Floor of the viewing slot in a vehicle's end, through which a safety scanner looks out. Sizes are from the vehicle's centre at floor level.

- The scanner hangs at x 650; its hood ends at z 146. It must see back past x 320 on both sides.
- The 2 mm steel skirt, inner face 723 mm from the centre at the end, at y ±413 on the sides and rounded to 68 mm radius at the corners, has its top edge at z 143 and needs holding there.
- The slot's 2 mm back wall runs from (320, ±413) to (592, ±60). Each side is held by three M4 screws at z 163, at 100, 215 and 290 mm from its outer end. A sounder's grille at 385 mm stays free.
- Posts at (655, ±250) end at z 141, with M6 threads.
- Suspension below rises to z 140.
- 600 a year.

Only 6 mm lie between suspension and scanner hood, so the floor is a single 2 mm sheet, with its underside at z 141. Its outer edge follows the skirt's inside, where it is welded and stiffens that thin rim. DC01 welds and bends easily, and shelf and skirt are powder coated together.

Along the back wall the sheet is bent up into two flanges, 34 mm high and 220 long. Each stands just behind the wall and has three holes for M4 clinch nuts, so the wall unscrews from outside. The flanges stop 15 mm past the end screws, well short of the grille.

The two post holes are 7.5 mm for M6 screws, which leaves 0.75 mm each way for the error of a welded chassis. At full swing the suspension would pass only about 1 mm below a flat floor, and a 2 mm sheet can warp that much in welding. It rises above z 138 only from x 438 to 550, at y 325 to 345 on both sides. So the floor has a bead over each of these places, pressed 2 mm up, which leaves about 3 mm. The beads' tops, at z 145, stay below the end of the scanner's hood. A floor that hangs more than 1 mm low after welding is straightened, so about 2 mm remain for the error of the welded chassis, and the suspension is swung to its stops on every vehicle to see that it runs free.

CAD program (CadQuery, mm):

```python
"""Slot shelf. The floor of a scanner slot, with two upstands for the slot wall and two beads over the suspension. Its underside is z = 0."""

import math
import cadquery as cq

END_R, HALF_W, CORNER_R = 725, 415, 70
CORNER_FLAT = 4  # the rolls need a straight between corner and end arc
SKIN_T = 2
SLOT_Z0 = 143
SLOT_END_X, SLOT_NOSE = 320, (592, 60)  # the scanner slot's wall runs from the side to its nose
SLOT_SCREWS = (100, 215, 290)
SLOT_SCREW_Z = 163
SKIRT_POST = (655, 250)
BEAD, BEAD_R, BEAD_H, BEAD_AT = (124, 40), 12, 2, (494, 335)  # the floor is pressed up where the suspension swings highest
SEAT_Z = SLOT_Z0 - SKIN_T
CHEEK_Y = HALF_W - SKIN_T
CLINCH = {4: (5.4, 7.9), 5: (6.4, 8.7)}  # clinch nuts: shank and body
SIDES = (-1, 1)  # near and far side


def polar(r, angle):
    return r * math.cos(math.radians(angle)), r * math.sin(math.radians(angle))


END_ANGLE = math.degrees(math.asin((HALF_W - CORNER_R) / math.hypot(END_R - CORNER_R, CORNER_FLAT)) - math.atan(CORNER_FLAT / (END_R - CORNER_R)))
SLOT_RUN = (SLOT_NOSE[0] - SLOT_END_X, CHEEK_Y - SLOT_NOSE[1])
SLOT_PATH = [(SLOT_END_X, -CHEEK_Y), (SLOT_NOSE[0], -SLOT_NOSE[1]), SLOT_NOSE, (SLOT_END_X, CHEEK_Y)]


def floor():
    """The floor between the slot wall and the inside of the body's skin."""
    way = cq.Vector(*polar(1, END_ANGLE))
    arc_end = way * (END_R - SKIN_T)
    centre = way * (END_R - CORNER_R) + cq.Vector(-way.y, way.x) * CORNER_FLAT
    corner = [centre + cq.Vector(*polar(CORNER_R - SKIN_T, t)) for t in (END_ANGLE, 45 + END_ANGLE / 2, 90)]
    far = [(p.x, p.y) for p in corner]
    near = [(p.x, -p.y) for p in corner]
    return (
        cq.Workplane("XY")
        .polyline(SLOT_PATH)
        .lineTo(*far[2])
        .threePointArc(far[1], far[0])
        .lineTo(arc_end.x, arc_end.y)
        .threePointArc((END_R - SKIN_T, 0), (arc_end.x, -arc_end.y))
        .lineTo(*near[0])
        .threePointArc(near[1], near[2])
        .close()
        .extrude(SKIN_T)
    )


def bead(side, wider, foot):
    """A bead's block, so much wider than its hollow; the flanks slope at 45 degrees."""
    low, high = [
        cq.Sketch()
        .rect(BEAD[0] + 2 * (wider - rise), BEAD[1] + 2 * (wider - rise))
        .vertices()
        .fillet(BEAD_R + wider - rise)
        for rise in (0, BEAD_H)
    ]
    return (
        cq.Workplane("XY", origin=(BEAD_AT[0], side * BEAD_AT[1], foot))
        .placeSketch(low, high.moved(cq.Location(cq.Vector(0, 0, BEAD_H))))
        .loft(ruled=True)
    )


def upstand():
    """The folded strip on the far slot wall, with its clinch nut holes."""
    first, last = SLOT_SCREWS[0] - 15, SLOT_SCREWS[-1] + 15
    wall_end = (SLOT_END_X, CHEEK_Y, 0)
    inward = (SLOT_RUN[0], -SLOT_RUN[1], 0)  # along the wall, from its outer end to the nose
    outward = (SLOT_RUN[1], SLOT_RUN[0], 0)
    strip = (
        cq.Workplane(cq.Plane(wall_end, outward, inward))
        .workplane(offset=first)
        .moveTo(-2 * SKIN_T, 34)
        .lineTo(-2 * SKIN_T, 2 * SKIN_T)
        .tangentArcPoint((0, 0), relative=False)
        .lineTo(2, 0)
        .lineTo(2, SKIN_T)
        .lineTo(0, SKIN_T)
        .tangentArcPoint((-SKIN_T, 2 * SKIN_T), relative=False)
        .lineTo(-SKIN_T, 34)
        .close()
        .extrude(last - first)
    )
    holes = (
        cq.Workplane(cq.Plane(wall_end, (-SLOT_RUN[0], SLOT_RUN[1], 0), outward))
        .pushPoints([(-along, SLOT_SCREW_Z - SEAT_Z) for along in SLOT_SCREWS])
        .circle(CLINCH[4][0] / 2)
        .extrude(-6)
    )
    return strip.cut(holes)


shelf = floor()
for s in SIDES:
    shelf = shelf.union(bead(s, SKIN_T * math.tan(math.radians(22.5)), SKIN_T))  # a bead's outside, then its hollow
    shelf = shelf.cut(bead(s, 0, 0))

far_upstand = upstand()
shelf = shelf.union(far_upstand).union(far_upstand.mirror("XZ"))

posts = (
    cq.Workplane("XY", origin=(0, 0, -1))
    .pushPoints([(SKIRT_POST[0], s * SKIRT_POST[1]) for s in SIDES])
    .circle(3.75)
    .extrude(SKIN_T + 2)
)
result = shelf.cut(posts)
```
